An emergency-stop button sits on top of a hollow plastic post at the front of a greenhouse cart. Design the lid that holds it.
- Post: 64 mm square outside, corners 6 mm radius, hollow up to 58 mm across. Four M3 nuts are trapped at the corners of a 46 mm square about the post's centre.
- Button: standard 22 mm panel fitting in the centre, 35 mm collar and 40 mm head above, clamped by a nut from below, for panels of 1 to 6 mm.
- A panicked hand hits it with up to 200 N.
- The edge is touched every day. Wet air, fertiliser.
- Needed: 30 a year, without press tools.

The slap goes through this lid, and plastic round the button would creep under the clamping nut. So it is a flat plate of 1.5 mm 304, cut by laser and tumbled to take the sharpness off edges that hands touch.

Its outline repeats the post's, 64 mm square with 6 mm corners, so it covers the rim and rests on the walls all round. The central hole is 22.3 mm for the button's thread.

Four 3.4 mm holes on the 46 mm square meet the trapped nuts. They lie 32.5 mm from the centre, so an M3 cap screw's head stays nearly 10 mm clear of the button's 40 mm head and a key can reach it. No bend is needed, as the post's walls already stiffen the edge. The 200 N slap still has to be tested.

An emergency stop's red head must stand on a yellow ground (ISO 13850) so that it is found at a glance, and bare steel would miss that. So the lid gets a yellow powder coat on the top and edges, after tumbling and a light blast that gives the powder a hold on stainless steel. Seen from above, at least 12 mm of yellow shows all round the 40 mm head. Even if 0.1 mm of it gets on the wall of the central hole, 22.1 mm stays open for the button's 22 mm thread.

The part in CadQuery (millimetres):

```python
"""Stop cap, powder-coated yellow on its top (z = 0) and edges."""

import cadquery as cq

SKIN = 1.5
CLEAR = {2.5: 2.7, 3: 3.4, 4: 4.5, 5: 5.5, 6: 6.6, 8: 9}
STOP_W = 64
STOP_R = 6
STOP_PITCH = 46
PANEL_HOLE = 22.3

cap = (
    cq.Workplane("XY")
    .rect(STOP_W, STOP_W)
    .extrude(-SKIN)
    .edges("|Z")
    .fillet(STOP_R)
)
cap = cap.cut(cq.Workplane("XY").circle(PANEL_HOLE / 2).extrude(-SKIN))
cap = cap.cut(
    cq.Workplane("XY")
    .rarray(STOP_PITCH, STOP_PITCH, 2, 2)
    .circle(CLEAR[3] / 2)
    .extrude(-SKIN)
)

result = cap
```
